Ten leg joints of a small robot each have a ball bearing opposite the servo's output. We need the pin that the bearing runs on, 60 a year.

Datum: joint axis; z = 0 is the seat on the fixed side, z outward.
- Seat: a 4.2 mm socket at least 1.1 mm deep, with an M3 thread behind it.
- Bearing: 6 × 13 × 5 mm, inner ring 8.2 mm outside, lying from z = 1 to z = 6. It is already in the fork when the pin goes in from outside.
- The fork's width varies, so the bearing must be free to move outward by about 0.4 mm.
- Radial load: 160 N at the bearing's middle, z = 3.5.
- The pin must come out again for repairs.

The pin has to slide through a fitted bearing and still locate precisely, so all its diameters are turned in one chucking from 303 stainless. It needs no coating that would upset the fit.

The shank is 5.99 mm, a sliding fit in the ring. A head 8.2 mm across and 0.8 mm thick matches the inner ring and stays off the shields. Its underside is at z = 6.4, which gives the 0.4 mm of float.

A spigot of 4.17 mm, 1 mm long, enters the socket and takes the radial load, so the screw only clamps. The spigot is the weakest section, because the 3.2 mm screw hole runs through it: 160 N over 5.6 mm² is 29 MPa in shear. The pin seats on a 5.4 mm face, so to stop it tipping the screw must clamp with 160 × 3.5 / 2.7 = 207 N, which is easy for an M3.

CAD program (FreeCAD, mm):

```python
"""Large idler pin."""

import FreeCAD as App
import Part
from FreeCAD import Vector

CLEAR = {2: 2.2, 2.5: 2.7, 3: 3.2}
NUT_HOLE = 4.2
LARGE = dict(bearing=(6, 13, 5), rings=(8.2, 10.4), ring_z=1)
SLIDE = 0.01
PILOT_D = NUT_HOLE
PILOT_H = 1
END_FLOAT, PIN_HEAD = 0.4, 0.8  # the bearing slides on its pin, and so takes up the error in a fork's width


def outline(*corners):
    """A closed wire in the XZ plane through corners (x, z)."""
    points = [Vector(x, 0, z) for x, z in corners]
    return Part.makePolygon(points + points[:1])


def idler_pin_length(servo):
    return servo["ring_z"] + servo["bearing"][2] + END_FLOAT + PIN_HEAD


servo = LARGE

r, head, top = (servo["bearing"][0] - SLIDE) / 2, servo["rings"][0] / 2, idler_pin_length(servo)
bore, pilot = CLEAR[3] / 2, (PILOT_D - 0.03) / 2
profile = outline((bore, -PILOT_H), (pilot - 0.2, -PILOT_H), (pilot, 0.2 - PILOT_H), (pilot, 0), (r - 0.3, 0), (r, 0.3),
                  (r, top - PIN_HEAD), (head, top - PIN_HEAD), (head, top), (bore, top))
pin = Part.makeSolid(profile.revolve(Vector(0, 0, 0), Vector(0, 0, 1), 360))

result = pin
Part.show(result)
```
